- Job: the tinted face of a toy quadcopter's nose. It joins two lamp "eyes" by a narrow bridge and carries the lamps.
- Datum: the foremost point of the nose, on the joint between upper and lower shell.
- The nose is round, with a radius of 74 mm at the joint; above and below the joint its face leans back 3 degrees. The shells are 1 mm thick. They close on this part from above and below, and their opening will follow its edge with 0.08 mm clearance.
- Face available: about 3.5 mm above and 2.9 mm below the joint in the middle, 5.4 and 5.9 mm at the lamps, 22 mm to either side.
- Two shell ribs, 7 mm either side of centre, start 2.35 mm behind the outer face.
- Lamps: 3 mm diameter, 5.2 mm long overall, flange 3.8 x 1 mm. Axes 15.3 mm either side, pointing straight ahead; flange rear 6.4 mm behind the datum.
- It meets furniture nose first.
- 300,000 a year.

The part has to pass light, take knocks and stay in without screws. I mould it in blue polycarbonate, which is clear and much tougher than acrylic.

It is a curved plate 2.2 mm thick that follows the 74 mm nose and leaves 0.15 mm to the ribs behind. It stays upright where the shells lean back, so the eyes' upper and lower edges stand about 0.2 mm proud. Its edge flares 9 degrees toward the inside. Once the shells close, it can't come out forward, and the ribs stop it going back. The same flare is generous draft for the mould.

Each eye is about 8 mm high and the bridge about 3.5 mm, which fits the shallow middle of the nose. Behind each eye stands a tube, 5.2 mm outside with a 3.1 mm bore. The lamp slides in from the rear until its flange meets the tube's end, and is glued there. An oval dish about 1 mm deep round each lamp spreads the light over the eye.

In the dish a ring stands round each lamp, about 4.7 mm outside with a wall of 0.8 mm. With its flange where the brief puts it, the lamp's tip lies 6.4 - 5.2 = 1.2 mm behind the datum, but the face there 1.6 mm. Without the ring the lamp would stand 0.4 mm out of the eye, where a chair leg could strike it and only the glue would hold it. The ring's front lies 0.8 mm behind the datum, so it stands 0.8 mm out of the face and 0.4 mm ahead of the tip, and the leg meets polycarbonate. The ring is as clear as the rest and lets the lamp's side light through to the dish.

The model, in CadQuery:

```python
"""Visor. The nose points to -y and z is up; the brief's datum lies at (0, -70, 40)."""

import math
import cadquery as cq

NOSE_Y = -70
NOSE_R = 74
EYE_X, EYE_Z, EYE = 15.3, 40, (5.3, 4.1)
BRIDGE, VISOR_T, VISOR_DRAFT = 1.8, 2.2, 9
EYE_DISH = (4.7, 3.5, 1.1)  # half axes and depth of the oval reflector round each lamp
LAMP_Y, LAMP_D = -63.6, 3  # rear of the flange of a T-1 lamp
RING_Y, RING_D = -69.2, 4.8  # front of the ring that guards each lamp, 0.4 ahead of its tip; diameter at the root


def tan(degrees):
    return math.tan(math.radians(degrees))


def pair(shape):
    """A feature of the +x side, and its mirror image."""
    return cq.Workplane(obj=shape).mirror("YZ", union=True)


def visor_outline(more=0):
    """Two eyes and the bridge between them, in the plane of the nose."""
    a, b = EYE[0] + more, EYE[1] + more
    top = [(0, BRIDGE + more), (5, BRIDGE + 0.15 + more), (9, 2.6 + more), (EYE_X - 2.5, b - 0.3), (EYE_X + 0.5, b), (EYE_X + 0.72 * a, 0.72 * b)]
    half = [*top, (EYE_X + a, 0), *((x, -z) for x, z in reversed(top))]
    return [*half, *((-x, z) for x, z in reversed(half[1:-1]))]


def visor_plug(more=0):
    """The visor's outline drawn through the nose; it widens inward, so the shells trap it."""
    wires = []
    for depth in (-2.5, 4):
        points = [cq.Vector(x, NOSE_Y + 1.5 + depth, EYE_Z + z) for x, z in visor_outline(more + depth * tan(VISOR_DRAFT))]
        edge = cq.Edge.makeSpline(points, periodic=True, parameters=list(range(len(points) + 1)))
        wires.append(cq.Wire.assembleEdges([edge]))
    return cq.Solid.makeLoft(wires, True)


def lamp_tube(d, y0, y1, angle=0):
    """A round post or hole of diameter d at y0, leaning in toward y1."""
    start, axis, length = cq.Vector(EYE_X, y0, EYE_Z), cq.Vector(0, y1 - y0, 0), abs(y1 - y0)
    if angle:
        return cq.Solid.makeCone(d / 2, d / 2 - length * tan(angle), length, start, axis)
    return cq.Solid.makeCylinder(d / 2, length, start, axis)


nose = (
    cq.Workplane("XY", origin=(0, NOSE_Y + NOSE_R, 30))
    .circle(NOSE_R)
    .circle(NOSE_R - VISOR_T)
    .extrude(20)
)

wide, high, deep = EYE_DISH
face = cq.Location(
    cq.Vector(EYE_X, NOSE_Y + EYE_X ** 2 / (2 * NOSE_R), EYE_Z),
    cq.Vector(0, 0, 1),
    math.degrees(EYE_X / NOSE_R),
)
dish = cq.Solid.makeLoft(
    [
        cq.Wire.makeEllipse(wide * u, high * v, cq.Vector(0, y, 0), cq.Vector(0, -1, 0), cq.Vector(1, 0, 0))
        for u, v, y in ((1.07, 1.07, -0.3), (0.8, 0.84, deep / 2), (0.42, 0.54, deep))
    ]
).moved(face)

result = (
    cq.Workplane(obj=visor_plug())
    .intersect(nose)
    .union(pair(lamp_tube(LAMP_D + 2.2, -67, LAMP_Y - 1, 1)))
    .cut(pair(dish))
    .union(pair(lamp_tube(RING_D, -66, RING_Y, 1)))  # the ring stands in the dish and takes the knocks
    .cut(pair(lamp_tube(LAMP_D + 0.1, -71, LAMP_Y)))
)
```
